This is the half of a floor lamp's leg that slides out and stands on the floor. Take the middle of its top end as datum.

It runs in a wooden channel 25 mm wide and 23 mm deep, whose closed end is a half round. Drawn out, it leaves the channel 141 mm below datum and meets the floor 665 mm below, measured along its axis. The leg always leans 17.5° from plumb, foot outward.

A hand-tightened M5 screw, 40 mm below datum, pulls it against the channel's floor with 1,000 N. The screw turns in a bought insert, 12 mm long with a 10 mm wood thread, flush in the outer face.

The floor may push up with 105 N. The leg is in plain sight and should match wooden furniture. Quantity: 60,000 a year.

The load that matters is the floor's push across the leg: 105 × sin 17.5° = 32 N, acting 524 mm below the channel's mouth. On a section 24 mm wide and 22 mm deep that gives about 8.5 MPa, which ash carries easily. The section also leaves 0.5 mm a side and 1 mm of depth in the channel, so the leg slides freely.

The top is a half round of 12 mm radius, to seat in the channel's round end. The foot is cut at 17.5°, so it stands flat at every height.

For the insert there is an 8 mm pilot, 14 mm deep, which is 2 mm more than the insert needs. It leaves 8 mm of wood behind and on each side. The insert's hold in so short a thread should be tested.

The leg is sawn with its mitred foot. A router then rounds the top and bores the pilot. Long edges are rounded to 1.5 mm, and the wood is lacquered.

The model, in OpenSCAD:

```openscad
/* Lower leg. Origin: the middle of its top. */

$fn = 96;

SPLAY = 17.5;  // legs from plumb
HINGE_Z = 1152;
LEG_EDGE = 1.5;
LEG_FACE = 7;  // hinge to the outer face
WEB = 8;  // wood under the channel
LOCK_AT = 579;
LOWER_W = 24;
LOWER_D = 22;
LOWER_TOP = 539;
INSERT_L = 12;
INSERT_PILOT = 8;
INSERT_HOLE_L = INSERT_L + 2;
LOWER_X = LEG_FACE - WEB - LOWER_D / 2;
LOWER_L = (HINGE_Z + LOWER_X * sin(SPLAY)) / cos(SPLAY) - LOWER_TOP;
FOOT_RISE = LOWER_D / 2 * tan(SPLAY);
eps = 0.01;

// the foot stands flat
module leg() {
    length = LOWER_L + FOOT_RISE + eps;
    difference() {
        translate([0, 0, -length])
            linear_extrude(length)
                offset(r = LEG_EDGE)
                    square([LOWER_D - 2 * LEG_EDGE, LOWER_W - 2 * LEG_EDGE], center = true);
        translate([0, 0, -LOWER_L])
            rotate([0, SPLAY, 0])
                translate([-LOWER_D, -LOWER_W, -LOWER_D])
                    cube([2 * LOWER_D, 2 * LOWER_W, LOWER_D]);
    }
}

// round top
module round_top() {
    rotate([90, 0, 90])
        linear_extrude(2 * LOWER_D, center = true)
            hull()
                for (y = [-LOWER_W / 2, -2 * LOWER_L + LOWER_W / 2])
                    translate([0, y])
                        circle(d = LOWER_W);
}

module insert_hole() {
    translate([LOWER_D / 2 - INSERT_HOLE_L, 0, LOWER_TOP - LOCK_AT])
        rotate([0, 90, 0])
            cylinder(d = INSERT_PILOT, h = INSERT_HOLE_L + eps);
}

difference() {
    intersection() {
        leg();
        round_top();
    }
    insert_hole();
}
```
